A parking clamp grips the 10 mm rod of an air slide; this is its housing. u runs outward from the rod's axis, v along the rod.

The body has a 20 mm cross bore from u15.5 down to u-19.8. Its open 26 mm bore round the rod runs through this. An M4 screw with a 2.5 mm dog comes in along the rod at u-17.5, its tip at v9.

Inside sit two jaws, 5 thick, at v±2.7. They pass a 17 mm bore, have toes 7 wide down to u-19.3 and tails out to u24.5, and swing up to 3.8° on 3×16 pins at u-16, square to the rod. They pass 350 N along the rod.

A 12×18×1 shim ring lies from u17 to u18. Beyond it an 18 mm sealed piston works out to u35.6 at 8 bar, its seal to u33.65. The cover's head seats at u40, with a 19×0.5 thread 3.1 long and a 17×1 O-ring under the head.

Outside the body, 24 mm across is free. Quantity: 600 a year.

One turned tube can locate in the body, hold the jaws and serve as the release cylinder. I use 6061-T6, turned foot first, then bored from the open end and anodised for the piston seal.

The shank is 19.96 mm, a close fit in the cross bore. Round the jaws only 0.9 mm of wall is left, and it crosses the body's open bore there, but the rod's load goes from the pins through the foot into the body. Outside the body the housing grows to 21 mm, which gives the cylinder a 1.5 mm wall.

A 17 mm neck ends at u = 17 and forms the step for the shim ring. At the foot a slot 7.2 mm wide takes the toes, so the jaws line up with their pin holes. The pins are pressed in, and 2 mm holes behind them let air out. At 350 N a pin in double shear sees 350 / (2 × 7.07) = 25 MPa.

A keyway, open at the foot, takes the dog. It clocks the housing to the rod and lets the screw lock it.

The part in FreeCAD (millimetres):

```python
"""Clamp housing. z is the brief's u, and y runs against its v. The rod runs along y, the pivot pins along x."""

import FreeCAD as App
import Part
from FreeCAD import Vector

REAM_STOCK = 0.2
FLAT_RUN_OUT = 0.6
LEAD, EDGE = 0.3, 0.3  # lead-in of holes, broken edge
DOWEL_GRIP = 0.02
ROD_HOLE = 10.4
CLAMP_SHANK_D = 19.96
CLAMP_D = 21
CLAMP_FOOT, CLAMP_SHOULDER, CLAMP_END, COVER_T = -19.5, 19, 40, 4
KEY_W = 2.6
KEY_FLOOR = 9
KEY_END = -15.5
TOE_SLOT_W, TOE_SLOT_L, TOE_SLOT_R, TOE_END = 7.2, 13.4, 1.7, -10.5  # clocks the jaws and brings their toes under the pins
CLAMP_BORE, JAW_ROOM_D, NECK_D, NECK_END = 18, 18.2, 17, 17  # the neck carries the shim ring
JAW_ROOM = [(NECK_D, -8.1), (JAW_ROOM_D, -7.5), (JAW_ROOM_D, 14), (NECK_D, 15.7)]
COVER_THREAD = 19
COVER_THREAD_L = 3.1
COVER_CORE = 18.5
COVER_GROOVE, COVER_SEAL_D = (17.6, COVER_THREAD_L, 1.3), 19.2  # O-ring 17 x 1 under the head
COVER_L = COVER_THREAD_L + COVER_GROOVE[2] + COVER_T
COVER_AT = CLAMP_END + COVER_T - COVER_L
THREAD_RELIEF = 0.8
JAW_T = 5
JAW_GAP = 0.4
PIVOT = -16
PIVOT_D = 3
PIVOT_L = 16
PIN_MOUTH, PIN_MOUTH_D, PIN_VENT_D = 8.5, 4, 2  # the pins are pressed in flush with their spot faces
JAW_Y = (JAW_GAP + JAW_T) / 2
X = Vector(1, 0, 0)
Y = Vector(0, 1, 0)
Z = Vector(0, 0, 1)


def hole(body, spots, way, d, depth, lead=0):
    """Holes in body from spots along way, with a 45 degree lead-in and a flat floor."""
    for spot in spots:
        body = body.cut(Part.makeCylinder(d / 2, depth, Vector(*spot), way))
        if lead:
            body = body.cut(Part.makeCone(d / 2 + lead, d / 2, lead, Vector(*spot), way))
    return body


def half_section(outside, inside):
    """Half the section of a round piece, from (diameter, z) points that rise along its outside and its inside."""
    points = [Vector(d / 2, 0, z) for d, z in outside + inside[::-1]]
    return Part.Face(Part.makePolygon(points + points[:1]))


def barrel(d, start, end, first=EDGE, last=EDGE):
    """(diameter, z) points of one diameter, with a 45 degree edge at either end; a negative edge opens a bore."""
    return [(d - 2 * first, start)] * bool(first) + [(d, start + abs(first)), (d, end - abs(last))] + [(d - 2 * last, end)] * bool(last)


def toe_slot():
    corner = Vector(-TOE_SLOT_W / 2, -TOE_SLOT_L / 2, CLAMP_FOOT)
    slot = Part.makeBox(TOE_SLOT_W, TOE_SLOT_L, TOE_END - CLAMP_FOOT, corner)
    return slot.makeFillet(TOE_SLOT_R, [e for e in slot.Edges if e.BoundBox.ZLength > 1])


def keyway():
    depth = CLAMP_D - KEY_FLOOR
    length = 2 * (KEY_END - CLAMP_FOOT)
    slot = Part.makeBox(KEY_W, depth, length, Vector(-KEY_W / 2, -CLAMP_D, KEY_END - length))
    end = Part.makeCylinder(KEY_W / 2, depth, Vector(0, -CLAMP_D, KEY_END), Y)
    return slot.fuse(end).removeSplitter()


HOUSING_OUTSIDE = barrel(CLAMP_SHANK_D, CLAMP_FOOT, CLAMP_SHOULDER, 1, 0) + barrel(CLAMP_D, CLAMP_SHOULDER, CLAMP_END, 0.2, 0.2)
HOUSING_THREAD_AT, HOUSING_THREAD_END = COVER_AT - 0.4 - THREAD_RELIEF, COVER_AT + COVER_THREAD_L
HOUSING_CYLINDER = [(CLAMP_BORE, NECK_END), (CLAMP_BORE, HOUSING_THREAD_AT - 0.6), (COVER_CORE, HOUSING_THREAD_AT)]
HOUSING_MOUTH = barrel(COVER_SEAL_D, HOUSING_THREAD_END, CLAMP_END, 0, -0.2)
HOUSING_INSIDE = [(0, CLAMP_FOOT), (0, TOE_END), (NECK_D, TOE_END), *JAW_ROOM, (NECK_D, NECK_END), *HOUSING_CYLINDER, *barrel(COVER_THREAD, HOUSING_THREAD_AT, HOUSING_THREAD_END, 0, 0), *HOUSING_MOUTH]
PIN_MOUTHS = [(PIN_MOUTH, side * JAW_Y, PIVOT) for side in (-1, 1)]

housing = half_section(HOUSING_OUTSIDE, HOUSING_INSIDE).revolve(Vector(0, 0, 0), Z, 360)
housing = hole(housing, [(0, -CLAMP_D, 0)], Y, ROD_HOLE, 2 * CLAMP_D)
housing = housing.cut(toe_slot())
housing = housing.cut(keyway())
housing = hole(housing, PIN_MOUTHS, X, PIN_MOUTH_D, CLAMP_D)
housing = hole(housing, PIN_MOUTHS, -X, round(PIVOT_D - REAM_STOCK, 1), PIVOT_L + FLAT_RUN_OUT)
housing = hole(housing, PIN_MOUTHS, -X, PIVOT_D - DOWEL_GRIP, PIVOT_L, LEAD)
housing = hole(housing, PIN_MOUTHS, -X, PIN_VENT_D, CLAMP_D)

result = housing.removeSplitter()
Part.show(result)
```
